One per robot, 100 a year: the bottom plate of a humanoid's torso frame. It joins the waist to the two side plates, and the battery stands on it.

Datum: the waist's vertical axis, at your underside.
- Waist cheeks: two upright plates, 8 mm thick, meet you from below, their middles 53 mm to the left and 55 mm to the right. Each has M5 threads 28 mm ahead of and behind the axis.
- Side plates: inner faces 111 mm to each side, from 48 mm ahead to 58 mm behind.
- Battery: 6.2 kg, 218 × 93 mm. It slides in from behind, so nothing may stand above your top face. It stands on two feet along its left and right sides, 9 mm wide and 3 mm high, and air passes between them.
- Belly covers hang below on 2.9 mm tapping screws, 80 mm to each side, 30 mm ahead and 36 mm behind.

The waist's pitch drive puts up to 160 N m into one cheek, about the left-right axis. Cooling air must pass upward through you; the cables run past your front and rear edges.

The pitch moment has to cross from one cheek into the side plates without the joint slipping. Screws in the plate's ends clamp, but I do not trust their friction alone. Two 4 mm dowels in each end, 92 mm apart, carry the moment: even if one side took all of it, each would bear 160 / 0.092 = 1.7 kN, or 54 MPa over 8 mm of side plate.

An 8 mm plate gives those end holes 2 mm of metal above and below, and takes M4 threads between the dowels. 6061-T6 is enough at these stresses. The plate is 222 × 106 mm, faced on both sides, with its ends drilled in a jig.

The M5 heads sit 5.2 mm deep and end just below the top face, so the battery slides over them. The belly covers' screws are sunk too. One large window between the cheeks and two smaller ones outside them let air through, into the 3 mm under the battery, and save weight.

The part in CadQuery (millimetres):

```python
"""Torso floor. x is the robot's left and y its rear, from the waist's vertical axis; z is the height above the ground, so the underside lies at z = 1140."""

import cadquery as cq

SHOULDER_Y = 5
CLEAR = {2.9: 3.4, 5: 5.5}
SPOT = {2.9: 6.5, 5: 9.2}  # counterbores
REAMED = 0.02

WAIST_HUB_X = 49
WAIST_LENGTH = 99  # of the waist's drive
FLOOR_Z = (1140, 1148)
SIDE_X = 111
FRAME_HALF = 53
CHEEK_X = (WAIST_HUB_X + 4, WAIST_HUB_X - WAIST_LENGTH - 5)
CHEEK_SCREWS = [(x, y) for x in CHEEK_X for y in (-28, 28)]
SIDE_SCREWS = [(SHOULDER_Y + s * 36, sum(FLOOR_Z) / 2) for s in (1, -1)]
FLOOR_KEY, FLOOR_KEY_DEPTH, FLOOR_DOWELS = (4, 20), 12, [(SHOULDER_Y + s * 46, sum(FLOOR_Z) / 2) for s in (1, -1)]  # two dowels take the waist's pitch moment into each side
BELLY_SCREWS = [(s * 80, y) for y in (-30, 36) for s in (1, -1)]
THICKNESS = FLOOR_Z[1] - FLOOR_Z[0]


def oblong(u0, u1, v0, v1, r):
    """A block with rounded corners, as thick as the floor."""
    return (
        cq.Workplane("XY", origin=((u0 + u1) / 2, (v0 + v1) / 2, FLOOR_Z[0]))
        .rect(u1 - u0, v1 - v0)
        .extrude(THICKNESS)
        .edges("|Z")
        .fillet(r)
    )


def tap(spots, d, s, depth):
    """Blind holes into the side s (1 or -1)."""
    return cq.Workplane("YZ", origin=(s * SIDE_X, 0, 0)).pushPoints(spots).circle(d / 2).extrude(-s * depth)


floor = (
    cq.Workplane("XY", origin=(0, SHOULDER_Y, FLOOR_Z[0]))
    .box(2 * SIDE_X, 2 * FRAME_HALF, THICKNESS, centered=(True, True, False))
    .cut(oblong(-34, 38, -34, 44, 10))
    .cut(oblong(68, 98, -16, 22, 8))
    .cut(oblong(-98, -66, -16, 22, 8))
    .faces(">Z")
    .workplane(origin=(0, 0, 0))
    .pushPoints(CHEEK_SCREWS)
    .cboreHole(CLEAR[5], SPOT[5], THICKNESS - 2.8)
    .faces(">Z")
    .workplane(origin=(0, 0, 0))
    .pushPoints(BELLY_SCREWS)
    .cboreHole(CLEAR[2.9], SPOT[2.9], THICKNESS - 4)
)
for s in (1, -1):
    floor = floor.cut(tap(SIDE_SCREWS, 4, s, 13))
    floor = floor.cut(tap(FLOOR_DOWELS, FLOOR_KEY[0] - REAMED, s, FLOOR_KEY_DEPTH + 2))

result = floor
```
